- This ring joins a robot joint's motor housing to its rear cover, and carries the rear rotor bearing, the brake and two circuit boards.
- z = 0 is the housing's rear face, rearward positive. The housing is 70 mm across and has a 55 mm bore 4.5 deep, M2.5 threads at radius 30 (0°, 90°, 180°, 270°) and a 2 mm pin at radius 31, 20°.
- Bearing: 27 mm outside, z −5.5 to −1.5, sliding, with a 1 mm spring space behind; within 0.015 mm of the 55 mm fit.
- Brake: 46 × 9.5 mm from z = −0.5, three M2 screws at radius 21 from 90°, reaching z = −3.5; 0.4 N·m.
- Windings end at z = −4.5, outside 36 mm diameter.
- Five motor leads rise at radius 24.6, within 12° of 180°. Their plug, 14 × 1.6 mm in section, is already on them and has to pass through the ring before the brake is in.
- At z = 15: M2 screws at radius 31.5 (four from 45°) and 28.5 (four from −22.5°; 112.5°, 292.5°); 2 mm pins at radius 29.5, 11° and 200°. The cover has a 67 mm recess, 1 deep.
- 1,500 a year, indoors.

The bearing has to be true to the spigot, so both are turned in one chucking from 6061-T6. The brake's room follows, then the mill cuts holes and slot.

- The spigot is 55.01 mm by 3.5 mm, a transition fit that centres the ring. A 2 mm pin sets its angle.
- The floor runs from z = −3.5 to −0.5. Those 3 mm give the M2 brake screws their thread and stay 1 mm clear of the windings.
- A boss, 31 mm across, carries the bearing bore down inside the windings, which saves length.
- A 46 mm recess, 1.2 mm deep, centres the brake. Above it the bore opens to 52 mm, so the leads pass outside the brake.
- The arc slot is 4 mm wide and spans 32° between its end centres, enough for the leads and their plug.
- The wall, 9 mm thick, takes the screws and pins for the boards and cover. The M2.5 heads sink 4 mm, below the encoder board.

The model, in CadQuery:

```python
"""Middle ring."""

import math
import cadquery as cq

FRAME_D = 70
RING_Z, RING_H, FLEX_T = 4, 14, 2.5
HOUSING_H = 25.5
MIDDLE_H = 14
FLEX_Z = RING_Z + RING_H
HOUSING_Z = FLEX_Z + FLEX_T
MIDDLE_Z = HOUSING_Z + HOUSING_H
EDGE = 0.3
LEAD_IN = 0.4
PILOT_PLAY = 0.03
CENTRING_PRESS = 0.01  # on diameter; the spigot is a tight transition fit, which only centres
CLEARANCE = {2: 2.4, 2.5: 2.9, 3: 3.4}
COUNTERBORE = {2: 4, 2.5: 5, 3: 6}
PITCH = {2: 0.4, 2.5: 0.45, 3: 0.5}
COVER_SCREWS = (31.5, 4, 45)
MIDDLE_SCREWS = (30, 4, 0)
BOARD_SCREWS = (28.5, 4, -22.5)
ENCODER_SCREWS = (BOARD_SCREWS[0], 2, 112.5)
BOARD_PINS = [(29.5, 1, 11), (29.5, 1, 200)]  # not opposite, so that the boards go on one way only
BRAKE_SCREWS = (21, 3, 90)
MIDDLE_DOWEL = (31, 1, 20)
DOWEL_D = 2
DOWEL_SEAT = 4
PIN_DRILL = 1.8
PIN_DRILLED = 5
TOP_THREAD = 7.5
ROTOR_BEARING = (20, 27, 4)
REAR_BEARING_Z = 40.5
SPRING_GAP = 1
BRAKE_Z = REAR_BEARING_Z + ROTOR_BEARING[2] + SPRING_GAP
BRAKE_D = 46
SPIGOT_D = 55
REAR_SPIGOT = 3.5
MIDDLE_BORE, REGISTER_D, REGISTER_H, BRAKE_RECESS, BEARING_BOSS_D = 52, 67, 1, 1.2, 31
MIDDLE_SINK = 4
WIRE_SLOT_R, WIRE_SLOT_W, WIRE_SLOT_ANGLE, WIRE_SLOT_TOP = 24.3, 4, 32, 1


def polar(radius, angle):
    return radius * math.cos(math.radians(angle)), radius * math.sin(math.radians(angle))


def spots(*circles):
    """The centres of hole circles."""
    return [polar(radius, first + 360 * k / count) for radius, count, first in circles for k in range(count)]


def chamfered(corners):
    """A closed half section of (diameter, z) or (diameter, z, chamfer), with its chamfers cut."""
    points = []
    for before, (d, z, *size), after in zip(corners[-1:] + corners, corners, corners[1:] + corners[:1]):
        for other in (before, after) if size else ():
            share = size[0] / math.hypot((other[0] - d) / 2, other[1] - z)
            points.append((d + (other[0] - d) * share, z + (other[1] - z) * share))
        if not size:
            points.append((d, z))
    return points


def turned(corners):
    """The half section, revolved about Z."""
    points = [(d / 2, z) for d, z in chamfered(corners)]
    return cq.Workplane("XZ").polyline(points).close().revolve(360, (0, 0, 0), (0, 1, 0))


def tap_drill(size):
    return size - PITCH[size]


def drill_depth(size, thread):
    return thread + 3 * PITCH[size]


def drilled_hole(d, depth):
    """Down from z = 0, ending in the drill's point."""
    return turned([(0, 0), (d, 0), (d, -depth), (0, -depth - d / 2 / math.tan(math.radians(70)))])


def tapped_hole(size, thread):
    drill = drilled_hole(tap_drill(size), drill_depth(size, thread))
    return drill.union(cq.Workplane("XY").circle(size / 2).extrude(-thread))


def reamed_hole():
    drill = drilled_hole(PIN_DRILL, PIN_DRILLED)
    return drill.union(cq.Workplane("XY").circle(DOWEL_D / 2).extrude(-DOWEL_SEAT))


SPIGOT = SPIGOT_D + CENTRING_PRESS
MIDDLE_TOP, MIDDLE_FLOOR, MIDDLE_NOSE = MIDDLE_H + REGISTER_H, BRAKE_Z - MIDDLE_Z, REAR_BEARING_Z - MIDDLE_Z
MIDDLE = [(ROTOR_BEARING[1], MIDDLE_NOSE, LEAD_IN), (BEARING_BOSS_D, MIDDLE_NOSE, EDGE), (BEARING_BOSS_D, -REAR_SPIGOT), (SPIGOT, -REAR_SPIGOT, LEAD_IN), (SPIGOT, 0),
          (FRAME_D, 0, EDGE), (FRAME_D, MIDDLE_H - 0.05, EDGE), (REGISTER_D - PILOT_PLAY, MIDDLE_H - 0.05), (REGISTER_D - PILOT_PLAY, MIDDLE_TOP, EDGE), (MIDDLE_BORE, MIDDLE_TOP, LEAD_IN),
          (MIDDLE_BORE, MIDDLE_FLOOR + BRAKE_RECESS), (BRAKE_D, MIDDLE_FLOOR + BRAKE_RECESS, EDGE), (BRAKE_D, MIDDLE_FLOOR), (ROTOR_BEARING[1], MIDDLE_FLOOR, EDGE)]

slot_inner, slot_outer = WIRE_SLOT_R - WIRE_SLOT_W / 2, WIRE_SLOT_R + WIRE_SLOT_W / 2
slot_start, slot_end = 180 - WIRE_SLOT_ANGLE / 2, 180 + WIRE_SLOT_ANGLE / 2
wire_slot = (
    cq.Workplane("XY", origin=(0, 0, WIRE_SLOT_TOP))
    .moveTo(*polar(slot_inner, slot_start))
    .threePointArc(polar(slot_inner, 180), polar(slot_inner, slot_end))
    .tangentArcPoint(polar(slot_outer, slot_end), relative=False)
    .threePointArc(polar(slot_outer, 180), polar(slot_outer, slot_start))
    .tangentArcPoint(polar(slot_inner, slot_start), relative=False)
    .close()
    .extrude(-(WIRE_SLOT_TOP + REAR_SPIGOT))
)

top = cq.Workplane("XY", origin=(0, 0, MIDDLE_TOP))
floor = cq.Workplane("XY", origin=(0, 0, MIDDLE_FLOOR))
tapped = tapped_hole(2, TOP_THREAD).val()
reamed = reamed_hole().val()
dowel = drilled_hole(DOWEL_D, DOWEL_SEAT).rotate((0, 0, 0), (1, 0, 0), 180).val()

result = (
    turned(MIDDLE)
    .cut(wire_slot)
    .copyWorkplane(top)
    .pushPoints(spots(MIDDLE_SCREWS))
    .cboreHole(CLEARANCE[2.5], COUNTERBORE[2.5], MIDDLE_SINK)
    .copyWorkplane(top)
    .pushPoints(spots(COVER_SCREWS, BOARD_SCREWS, ENCODER_SCREWS))
    .cutEach(lambda loc: tapped.moved(loc), True)
    .copyWorkplane(top)
    .pushPoints(spots(*BOARD_PINS))
    .cutEach(lambda loc: reamed.moved(loc), True)
    .copyWorkplane(floor)
    .pushPoints(spots(BRAKE_SCREWS))
    .hole(2)
    .copyWorkplane(cq.Workplane("XY"))
    .pushPoints(spots(MIDDLE_DOWEL))
    .cutEach(lambda loc: dowel.moved(loc), True)
)
```
